- Slides a ceramic disc inside a mixer tap's valve and closes the top of its water cavity.
- Datum: the disc's top face and centre.
- Disc: 29 across, with a top step 25 across, 23 over flats and 2.5 high. Its through cavity is 11.6 mm, centred 3 in front.
- A 13 × 2 O-ring seals round the cavity.
- Above: two rails, 14.5 apart and 20 long, press down at height 3.4, with about 160 N from the valve's seals and about 700 N when the shut valve holds 25 bar. They also turn the carrier and its disc, 45° each way, to set the temperature. The ceiling between them is at 7.7.
- Drive: a steel foot, a cylinder 4.2 across and 10 wide lying crosswise, centre 5.9 to 6.2 up. It moves the carrier 3 mm each way from the middle.
- Bore round it: 35.7.
- Foot load: 90 N in use, 550 N if the disc jams.
- Water at 60 °C, 25 bar on test. 50,000 a year.

One side is in hot water and the other takes a steel foot, so the carrier must be stiff and must not swell: PPS-GF40, injection moulded.

- **Grip on the disc:** a socket for the keyed step, 0.08 under size. The skirt is 0.2 shorter than the step, so the carrier always bears on the step's top.
- **Gasket seat:** 17 across and 1.6 deep, over the cavity, which squeezes the cord 20%. The 1.8 roof left above it sees 0.75 × 2.5 × 8.5² / 1.8² = 42 MPa at 25 bar.
- **Guides:** 14.4 across, so 0.1 of play between the rails, and 14 long: with 3 mm of travel each way they just use the rails' 20.
- **Foot socket:** 4.25 wide, for little lost motion, in a boss 10 long. Its walls are 2.9 thick. With a jammed disc, 550 N acts 2.8 above their root, about 89 MPa as a plain cantilever, against some 160 for the material.

The model, in CadQuery:

```python
"""Disc carrier."""

import cadquery as cq

STROKE = 6
PLAY = 0.2
GASKET, GASKET_ROOM = (13, 2), 1.6  # O-ring, and the depth of its room
MOVING_D = 29
STEP_D = 25
STEP_FLATS = 23
STEP_H = 2.5
CARRIER_T = 3.4
BOSS_L = 10
BOSS_W = 14.4
BOSS_H = 4
GUIDE_L = 14
GUIDE_W = 1.8
GRIP = 0.08
STEM_W = 10
FOOT_D = 4.2
FOOT_PLAY = 0.05
DRAFT = 0.6


def disc_step(play=0):
    """The moving disc's keyed step."""
    flats = cq.Workplane("XY").rect(MOVING_D, STEP_FLATS + play).extrude(-STEP_H)
    return cq.Workplane("XY").circle((STEP_D + play) / 2).extrude(-STEP_H).intersect(flats)


carrier = (
    cq.Workplane("XZ")
    .polyline(
        [
            (0, PLAY - STEP_H),
            (MOVING_D / 2, PLAY - STEP_H),
            (MOVING_D / 2 - 0.1, CARRIER_T),
            (0, CARRIER_T),
        ]
    )
    .close()
    .revolve(360, (0, 0), (0, 1))
    .cut(disc_step(-GRIP))
)

# the gasket's seat roofs the mixing cavity
seat = cq.Workplane("XY").center(STROKE / 2, 0).circle(GASKET[0] / 2 + GASKET[1]).extrude(GASKET_ROOM)
carrier = carrier.cut(seat)

# guides, which run between the holder's rails
guide_y = (BOSS_W - GUIDE_W) / 2
guide_profile = (
    cq.Sketch()
    .push([(0, -guide_y), (0, guide_y)])
    .rect(GUIDE_L, GUIDE_W)
    .reset()
    .vertices()
    .fillet(0.6)
    .reset()
)
top = cq.Workplane("XY", origin=(0, 0, CARRIER_T))
guides = top.placeSketch(guide_profile).extrude(BOSS_H, taper=DRAFT)
carrier = carrier.union(guides)

# socket for the stem's foot
socket = top.rect(BOSS_L, BOSS_W - GUIDE_W).extrude(BOSS_H, taper=DRAFT)
foot = top.rect(FOOT_D + FOOT_PLAY, STEM_W + 2 * PLAY).extrude(BOSS_H)
carrier = carrier.union(socket).cut(foot)

result = carrier
```
